Two of these pulleys, 247.5 mm apart and joined by a belt, carry a drive along a robot's wrist one to one. That makes 800 a year.

Datum: the shoulder on the pulley's shaft, measured outward.
- Shaft: involute spline of module 1 with 32 teeth and a pressure angle of 20 degrees, from 11 to 32 mm; shoulder 35 mm across; groove for a 34 mm circlip at 28 mm. The circlip is 39 mm across when fitted.
- A fixed sleeve with a 55 mm bore surrounds the shaft and ends at 4 mm.
- Belt: HTD 8M, 720 long, 20 wide, in the space from 7 to 28 mm. It is laid on from the outside after both pulleys are fitted, and must not wander off. An adjustable roller inside the loop tensions it.
- Another pulley turns at its own speed from 32.6 mm on.

Peak torque 18 N m, reversing, 3,000 rpm. The room is dry and 118 mm high.

The belt's length and the shafts' distance fix the pulleys: (720 − 2 × 247.5) / 8 gives 28 teeth, about 70 mm across, and leaves 1 mm of slack for the roller to take up. At 18 N m the belt pulls with some 500 N.

The belt goes on last and from outside, so only the inner flange can be solid. The outer end has a step of 56.1 mm, 2 long, on which a bought flange ring is pressed once the belt lies in place. The teeth are 21 wide for a 20 mm belt.

The hub is 42 mm across and reaches through the fixed sleeve to the shaft's shoulder, while the flange stands 1 mm clear of the sleeve's end. A recess of 46 mm in the outer face lets the circlip sit at the teeth's end, so the pulley finishes at 30 mm and keeps 2.6 from its neighbour.

I turn it from C45, mill the grooves and broach the spline right through. The spline holds over 17 mm of the shaft's teeth. The load doesn't call for hardening, so it is only blackened.

The part in CadQuery (millimetres):

```python
"""Inner pulley. The shaft's shoulder, from which the brief measures, lies at z = 87; +z points outward."""

import math
import cadquery as cq


def polar(r, angle):
    return r * math.cos(math.radians(angle)), r * math.sin(math.radians(angle))


def chamfered(profile):
    """A closed half section (radius, z); a third number breaks that corner by so much."""
    points = []
    for before, here, after in zip([profile[-1], *profile], profile, [*profile[1:], profile[0]]):
        for other in (before, after) if len(here) > 2 else ():
            share = here[2] / math.dist(here[:2], other[:2])
            points.append((here[0] + (other[0] - here[0]) * share, here[1] + (other[1] - here[1]) * share))
        points += [here] if len(here) == 2 else []
    return points


def involute(radius, base):
    angle = math.acos(min(base / radius, 1))
    return math.tan(angle) - angle


def tooth_half(radius, module, teeth):
    """Half the angle, in radians, of a 20 degree involute tooth at that radius."""
    pitch = module * teeth / 2
    base = pitch * math.cos(math.radians(20))
    return math.pi * module / (4 * pitch) + involute(pitch, base) - involute(radius, base)


def spline_radius(spline, modules):
    module, teeth = spline
    return module * (teeth / 2 + modules)


def spline_points(spline):
    """The outline of the broached hub that takes a spline; a tooth lies on +x."""
    module, teeth = spline
    radii = [spline_radius(spline, k) for k in (-0.75, 0, 1.15)]
    flank = [(r, math.degrees(tooth_half(r, module, teeth))) for r in radii]
    return [polar(r, 360 * k / teeth + side * half) for k in range(teeth) for side in (-1, 1) for r, half in flank[::-side]]


PULLEY_TEETH = 28
PULLEY_R = 35
PULLEY_FLANGE_R = 40
GROOVE_DEPTH, GROOVE_R, GROOVE_TIP_R = 3.6, 2.65, 0.9


def pulley_grooves(start, end):
    """The grooves round the pulley, each with a tip radius, the round root, a tip radius."""
    root, tip, apart = PULLEY_R - GROOVE_DEPTH + GROOVE_R, PULLEY_R - GROOVE_TIP_R, GROOVE_R + GROOVE_TIP_R
    angle = math.degrees(math.acos((root ** 2 + tip ** 2 - apart ** 2) / (2 * root * tip)))
    centre = cq.Vector(*polar(tip, angle))
    rim = cq.Vector(*polar(PULLEY_R, angle))
    flank = cq.Vector(root, 0) + (centre - cq.Vector(root, 0)) * (GROOVE_R / apart)
    crest = centre + (rim + flank - centre * 2).normalized() * GROOVE_TIP_R
    groove = (
        cq.Workplane("XY", origin=(0, 0, start))
        .moveTo(rim.x, rim.y)
        .threePointArc((crest.x, crest.y), (flank.x, flank.y))
        .threePointArc((PULLEY_R - GROOVE_DEPTH, 0), (flank.x, -flank.y))
        .threePointArc((crest.x, -crest.y), (rim.x, -rim.y))
        .lineTo(*polar(PULLEY_R * 1.05, -angle))
        .lineTo(*polar(PULLEY_R * 1.05, angle))
        .close()
        .extrude(end - start)
        .val()
    )
    return cq.Workplane("XY").polarArray(0, 0, 360, PULLEY_TEETH).eachpoint(lambda loc: groove.moved(loc))


MIDDLE_SPLINE = (1, 32)  # module, teeth
B6907_WIDTH = 10  # ball bearing 6907 2RS C4 35x55x10
FAR_BEARING = 73
INNER_BELT = 94
PULLEY_WIDTH = 21


def hub_bore(spline):
    return round(spline_radius(spline, -0.75) - 0.15, 1)


FLANGE_RING, FLANGE_RING_T = 56, 2  # the second flange of a pulley is a ring, pressed on a step

JOURNAL_END = FAR_BEARING + B6907_WIDTH + 4
BELT_END = INNER_BELT + PULLEY_WIDTH
INNER_PULLEY = [
    (hub_bore(MIDDLE_SPLINE), JOURNAL_END, 0.5),
    (21, JOURNAL_END, 0.5),
    (21, INNER_BELT - 2),
    (PULLEY_FLANGE_R, INNER_BELT - 2),
    (PULLEY_FLANGE_R, INNER_BELT),
    (PULLEY_R, INNER_BELT),
    (PULLEY_R, BELT_END, 0.5),
    (FLANGE_RING / 2 + 0.05, BELT_END),
    (FLANGE_RING / 2 + 0.05, BELT_END + FLANGE_RING_T, 0.3),
    (23, BELT_END + FLANGE_RING_T),
    (23, BELT_END),
    (hub_bore(MIDDLE_SPLINE), BELT_END, 0.5),
]


def make_inner_pulley():
    wheel = cq.Workplane("XZ").polyline(chamfered(INNER_PULLEY)).close().revolve(360, (0, 0, 0), (0, 1, 0))
    broach = (
        cq.Workplane("XY", origin=(0, 0, JOURNAL_END))
        .polyline(spline_points(MIDDLE_SPLINE))
        .close()
        .extrude(BELT_END + FLANGE_RING_T - JOURNAL_END)
    )
    return wheel.cut(pulley_grooves(INNER_BELT, BELT_END)).cut(broach)


result = make_inner_pulley()
```
